Under the drone a camera is turned by three motors in a chain. This part links the first, with an upright axis, to the second, whose level axis points forward. Datum: where those two axes cross. The first motor's turning face looks down, 110 mm above the datum. The second motor's fixed face looks back, 60 mm behind it. Both motors have four M3 threads on a 28 mm circle and a hollow centre for leads. The gimbal's control box, whose face has a recess 36 mm across and 3 mm deep round the level axis for the motor's screw heads, goes behind the second motor, with M3 threads 31 mm above that axis and 12 mm to either side. A lead from the first motor must cross to it 68 mm above that axis. About 0.7 kg hangs on the part, balanced under the upright axis, and sees six times its weight in a hard landing. We need 150 a year.

Two faces at right angles call for a bent strip: 5052, 3 mm thick and 40 mm wide, laser cut with round ends and bent once, with a 3 mm inside radius.

The upper leg lies under the first motor and the other drops behind the second. Measured from the inner faces, the motor centres sit 60 mm and 107 mm from the corner. The second figure is the 110 mm less one thickness.

Each end has a 12 mm hole for leads and four 3.4 mm screw holes. The control box screws to the outside of the drop leg, back to back with the motor. A 20 mm hole above it lets the lead cross. Another in the upper leg only saves weight.

The hanging 0.7 kg bends the drop leg with 7 N × 60 mm = 0.4 N m. Beside its 20 mm hole, where 20 mm of width is left, that is about 14 MPa. Six times that is still less than half the yield.

The model, in build123d:

```python
"""Pan yoke, drawn upside down: from the corner of its inner faces x runs forward and z down. The two motor axes cross at x = 60, z = 107."""

import math
from build123d import *

M3_CLEAR = 3.4
BELLY_Z = -100
CAMERA_Z = -298
PAN_BACK = 28
MOUNT_POST_L = 75
MOUNT_DAMPER = (17, 13, 9)
MOUNT_Z = BELLY_Z - MOUNT_POST_L
SPRUNG_Z = MOUNT_Z + MOUNT_DAMPER[1]
GIMBAL_MOTOR_L = 26
GIMBAL_PCD = 28
GIMBAL_BORE = 12
YOKE_W = 40
YOKE_T = 3
PAN_TOP = SPRUNG_Z - GIMBAL_MOTOR_L - CAMERA_Z
ROLL_FACE = -62
CONTROLLER_SCREWS = [(-12, 31), (12, 31)]
BASE = (Align.CENTER, Align.CENTER, Align.MIN)


def ring(d, count=4, start=45):
    return [(d / 2 * math.cos(a), d / 2 * math.sin(a)) for a in (math.radians(start + 360 * k / count) for k in range(count))]


GIMBAL_SCREWS = ring(GIMBAL_PCD)


def angle_bracket(first, second, first_holes, second_holes):
    """A bent strip with round ends. Its inner faces lie on z = 0 and x = 0; first and second are the distances along x and z to the centres of its ends."""
    t, r = YOKE_T, YOKE_W / 2
    with BuildPart() as part:
        with BuildSketch(Plane.XZ) as side:
            Polygon((0, 0), (0, second), (-t, second), (-t, -t), (first, -t), (first, 0), align=None)
            fillet(side.vertices().sort_by_distance((-t, -t))[0], 2 * t)
            fillet(side.vertices().sort_by_distance((0, 0))[0], t)
        extrude(amount=r, both=True)
        for face, holes in ((Plane((first, 0, -t)), first_holes), (Plane((-t, 0, second), x_dir=(0, 0, 1), z_dir=(1, 0, 0)), second_holes)):
            with Locations(face):
                Cylinder(r, t, align=BASE)
                for d, places in holes:
                    with Locations(*places):
                        Cylinder(d / 2, t, align=BASE, mode=Mode.SUBTRACT)
    return part.part


MOTOR_HOLES = [(GIMBAL_BORE, [(0, 0)]), (M3_CLEAR, GIMBAL_SCREWS)]
PAN_YOKE = (GIMBAL_MOTOR_L - ROLL_FACE - PAN_BACK, PAN_TOP - YOKE_T, MOTOR_HOLES + [(20, [(-36, 0)])],
            MOTOR_HOLES + [(M3_CLEAR, [(-z, x) for x, z in CONTROLLER_SCREWS]), (20, [(-68, 0)])])

result = angle_bracket(*PAN_YOKE)
```
